Purpose: the replaceable catch for a sliding latch in a robot tool changer. Datum: changer axis and joint plane; x outward through the piece, z up.

1. Sits in a pocket open at the rim, radius 37.5. Inner wall at radius 28.9, sides at ±35°, ceiling at z 15.5.
2. Three M4 screws come down through the ceiling to z 10.9, at radius 32.5, at 0 and ±28.5°.
3. The latch nose is 20 wide with its top at z 4.8. It slides out from x 28.8 to 33.3. Its level underside stops at z 2.36, from x 29.8 to 30.6. Inside that, a 30° face must meet a matching face through x 29.7, z 2.3.
4. The latch pulls down with 870 N at x 30.2.
5. The other half's face at z 0 must not touch it.
6. The rubbing face can be greased from the rim.
7. 2,000 a year.

The latch rubs and pulls on one ledge, so this piece needs a tough core and a hard skin. It is milled from heat-treated 42CrMo4 and nitrided, which moves it so little that nothing needs grinding.

The ledge runs from z 0.2 to 2.3. The 0.2 mm keeps it off the other half. At 2.1 mm thick, with the load 4.1 mm from its root, it sees about 240 MPa over a 20 mm width. Its edge carries the 30° chamfer that stops the latch.

The groove above it is 2.8 mm high and clears the nose by 0.3 mm. Its ends have a 10 mm radius, so a disc cutter can make it from the open inner side. The load line falls between the middle screw and the outer two, so all three share it. A 2 mm grease way opens into the groove and meets a tapped M4 hole from the rim, which a set screw closes.

The model, in FreeCAD:

```python
"""Insert."""

from math import cos, radians, sin

import FreeCAD as App
import Part
from FreeCAD import Vector

BODY_R = 37.5
G18 = 9.728  # ISO 228 G1/8
CORE = {3: 2.5, 4: 3.3, 5: 4.2, 6: 5, 8: 7.3, G18: 8.8}  # tap drills
INSERT_H, INSERT_ANGLE, INSERT_LIFT = 15.5, 35, 0.2
SCREW_R = 32.5
SCREW_ANGLE = 28.5
SET_ANGLE, SET_Z, FLAT_R, FLAT_H = -14, 8, 37, 10
SET_THREAD_L, SET_DRILL_L, GREASE_R, GREASE_D = 5.2, 6.3, 31, 2  # the set screw closes a grease way to the ledge
INSERT_R = 29
SEAT_CORNER = 3.5
INSERT_THREAD_L, INSERT_DRILL_L = 6, 7.5
GROOVE_X, GROOVE_D, GROOVE_L, GROOVE_TOP = 24.3, 20, 13, 5.1
LEDGE_X = 29.2
LEDGE_Z = 2.3
CLAMP_ANGLE, CLAMP_L, CLAMP_W, CLAMP_RUNOUT = 30, 0.5, 21, 0.3

Y, Z = Vector(0, 1, 0), Vector(0, 0, 1)


def polar(r, angle):
    return r * cos(radians(angle)), r * sin(radians(angle))


INSERT_HOLES = [polar(SCREW_R, a) for a in (-SCREW_ANGLE, 0, SCREW_ANGLE)]
CREST_X = LEDGE_X + CLAMP_L
CLAMP = App.Placement(Vector(CREST_X, 0, LEDGE_Z), App.Rotation(Y, -CLAMP_ANGLE))
GREASE_WAY = [polar(GREASE_R, SET_ANGLE)]


def above(z, places):
    return [App.Placement(Vector(x, y, z), App.Rotation()) for x, y in places]


def around(angles, r, z):
    return [
        App.Placement(Vector(), App.Rotation(Z, a)) * App.Placement(Vector(r, 0, z), App.Rotation(Y, 90))
        for a in angles
    ]


def counterbore(d, depth):
    return Part.makeCylinder(d / 2, depth, Vector(0, 0, -depth))


def drill(d, depth):
    tip = 0.3 * d
    return counterbore(d, depth).fuse(Part.makeCone(0, d / 2, tip, Vector(0, 0, -depth - tip)))


def tap(size, length, depth):
    return counterbore(size, length).fuse(drill(CORE[size], depth))


def slot(length, d, height):
    """A slot along Y, with length between the centres of its ends."""
    r, y = d / 2, length / 2
    a, b, c, e = Vector(r, -y, 0), Vector(r, y, 0), Vector(-r, y, 0), Vector(-r, -y, 0)
    outline = Part.Wire([
        Part.LineSegment(a, b).toShape(),
        Part.Arc(b, Vector(0, y + r, 0), c).toShape(),
        Part.LineSegment(c, e).toShape(),
        Part.Arc(e, Vector(0, -y - r, 0), a).toShape(),
    ])
    return Part.Face(outline).extrude(Vector(0, 0, height))


def cut_at(shape, tool, places):
    for place in places:
        shape = shape.cut(tool.transformed(place.toMatrix()))
    return shape


base, height = Vector(0, 0, INSERT_LIFT), INSERT_H - INSERT_LIFT
body = Part.makeCylinder(BODY_R, height, base, Z, 2 * INSERT_ANGLE)
body = body.cut(Part.makeCylinder(INSERT_R, height, base, Z, 2 * INSERT_ANGLE))
body = body.rotated(Vector(), Z, -INSERT_ANGLE)
corners = [e for e in body.Edges if e.BoundBox.ZLength > height / 2 and e.CenterOfMass.x < INSERT_R]
body = body.makeFillet(SEAT_CORNER, corners)

# The ledge: its straight edge, the groove above it and its chamfer
body = body.cut(Part.makeBox(LEDGE_X, 2 * BODY_R, GROOVE_TOP, Vector(0, -BODY_R, 0)))
groove = slot(GROOVE_L, GROOVE_D, GROOVE_TOP - LEDGE_Z)
body = body.cut(groove.translated(Vector(GROOVE_X, 0, LEDGE_Z))).removeSplitter()
chamfer = slot(CLAMP_W, GROOVE_D, 1).translated(Vector(CLAMP_RUNOUT - GROOVE_D / 2, 0, 0))
body = cut_at(body, chamfer, [CLAMP]).removeSplitter()

body = cut_at(body, tap(4, INSERT_THREAD_L, INSERT_DRILL_L), above(INSERT_H, INSERT_HOLES))
body = cut_at(body, counterbore(GREASE_D, INSERT_H - GROOVE_TOP), above(INSERT_H, GREASE_WAY))
set_places = around([SET_ANGLE], FLAT_R, SET_Z)
flat = Part.makeBox(FLAT_H, BODY_R, 1, Vector(-FLAT_H / 2, -BODY_R / 2, 0))
body = cut_at(body, flat, set_places)
body = cut_at(body, tap(4, SET_THREAD_L, SET_DRILL_L), set_places)

result = body.removeSplitter()
Part.show(result)
```
